The outer end of a manipulator's lifting link turns on a fixed 25 mm pin. This piece is the link's hub there. All positions are from the link's middle plane, along the pin.

- It joins two upright link plates, 10 mm thick, with inner faces at ±38 mm. Their holes are cut to suit it.
- It houses two needle bearings, 32 mm outside and 20 mm long, one at each end.
- It turns in a fork with inner faces at ±52 mm. On each side, a shim of 1 mm nominal, a 1.5 mm thrust washer (26 × 44 mm) and 0.2 mm of play must fit between.
- Up to 15 kN on each bearing, swinging about 100° once a minute.
- The bearings are packed with grease for life.
- 20 a year.

The fork less the washers, shims and play leaves 2 × 49.3 = 98.6 mm, and the hub uses all of it. The bearings then sit as far apart as they can, which suits a link that is also twisted.

S355 welds readily to the plates. The hub is turned from 50 mm bright bar, which leaves a 9 mm wall round the bearings and an end face wide enough for the thrust washers. Its ends stand 1.3 mm outside the link plates, so only the hub rubs on the washers.

Welding would pull finished seats out of line. The bar is therefore drilled through first, and the seats are bored when the link is complete. They measure 31.96 mm, for a press fit. Between them the bore drops to 28 mm. That gives each bearing a shoulder to stop on, and leaves a 1.5 mm space round the pin for grease.

CAD program (build123d, mm):

```python
"""Elbow boss."""

from build123d import *

PLAY = 0.2  # end play at each face of a pivot
PRESSED = 0.04
UPPER_BOSS_D = 50
NEEDLE, THRUST = (25, 32, 20), (26, 44, 1.5)  # HN 2520, packed with grease, and the thrust washer that closes its boss
PACK = (25.1, 35, 1)  # DIN 988 shims, chosen from 0 to 2 thick to suit the fork as welded
CARRIER_Y = 52


def section(*points):
    """The half section of a turned piece, as (diameter, z); a third number chamfers that corner."""
    with BuildSketch(Plane.XZ) as sketch:
        Polygon(*[(point[0] / 2, point[1]) for point in points], align=None)
        for point in points:
            if len(point) > 2:
                chamfer(sketch.vertices().sort_by_distance((point[0] / 2, point[1], 0))[0], point[2])
    return sketch.sketch


def tube(d, wall, z0, z1):
    revolve(section((d - 2 * wall, z0), (d, z0), (d, z1), (d - 2 * wall, z1)), Axis.Z)


def boss_half(fork):
    """Half the length of a boss between thrust washers and shims in a fork of this half width."""
    return fork - PACK[2] - THRUST[2] - PLAY


d = UPPER_BOSS_D
fork = CARRIER_Y

half, seat = boss_half(fork), NEEDLE[1] - PRESSED
with BuildPart() as part:
    revolve(section((seat, -half, 0.5), (d, -half, 1), (d, half, 1), (seat, half, 0.5)), Axis.Z)
    if half > NEEDLE[2] + 5:
        tube(NEEDLE[1], 2, NEEDLE[2] - half, half - NEEDLE[2])

result = part.part
```
